The turning turret of a wooden model arm is a box on a fixed post. One cross piece, halfway up, ties its sides, steadies it on the post and stops the arm's backward swing. 2,000 are needed a year.

- Datum: middle of the side seats, x toward the post.
- Sides: inner faces at ±19 mm, 3 mm thick, seats 20 mm long centred on x = 0.
- Post: 8 mm, upright, at x = 35; the piece turns on it, dry.
- The post presses sideways with about 20 N.
- Two toes of the arm, at 15.75 to 18.75 mm either side of the middle, press up on the underside at x = 1 to 6.5, with about 115 N together when a thumb pushes its hardest.
- From x = 12.5 on, the arm's plates fill those same two strips.

Three jobs fit in one flat plate of 3 mm MDF, laser-cut: a crossbar and a tongue.

The crossbar is 24 mm long and fills the 38 mm between the sides. It ends at x = 12, half a millimetre before the arm's plates begin, and still covers the whole area where the toes strike. They strike next to the sides, so their force goes almost straight into the tabs and hardly bends the bar. The tabs end flush with the sides' outer faces.

From there only a tongue, 18 mm wide, runs on to the post, between the arm's plates. Its end is a 9 mm radius round an 8.3 mm hole, which leaves 4.8 mm of wood all round. The 20 N on 8 x 3 mm of bearing is 0.8 MPa, low enough for dry wood on wood. The inner corners have a 3 mm radius, where the tongue meets the bar.

The model, in CadQuery:

```python
"""Turret bridge."""

import cadquery as cq

T = 3
EASE = 0.3  # the bearing hole is this much larger than the post
PLAY = 0.25  # between plates that move past each other
TAB = 20
POST_X = 35
POST_D = 8
TONGUE_R = 9
FORE_IN = 12.5
BOOM_IN = FORE_IN + T + PLAY
TURRET_IN = BOOM_IN + T + PLAY
BRIDGE_L = 24

half = BRIDGE_L / 2

tabs = cq.Workplane("XY").box(TAB, 2 * (TURRET_IN + T), T).edges("|Z").fillet(0.5)

bridge = (
    cq.Workplane("XY", origin=(0, 0, -T / 2))
    .moveTo(POST_X, TONGUE_R)
    .lineTo(half, TONGUE_R)
    .lineTo(half, TURRET_IN)
    .lineTo(-half, TURRET_IN)
    .lineTo(-half, -TURRET_IN)
    .lineTo(half, -TURRET_IN)
    .lineTo(half, -TONGUE_R)
    .lineTo(POST_X, -TONGUE_R)
    .threePointArc((POST_X + TONGUE_R, 0), (POST_X, TONGUE_R))
    .close()
    .extrude(T)
    .edges("|Z")
    .edges(cq.selectors.BoxSelector((half - 1, -TONGUE_R - 1, -T), (half + 1, TONGUE_R + 1, T)))
    .fillet(3)
    .union(tabs)
    .faces(">Z")
    .workplane(origin=(POST_X, 0, 0))
    .hole(POST_D + EASE)
)

result = bridge
```
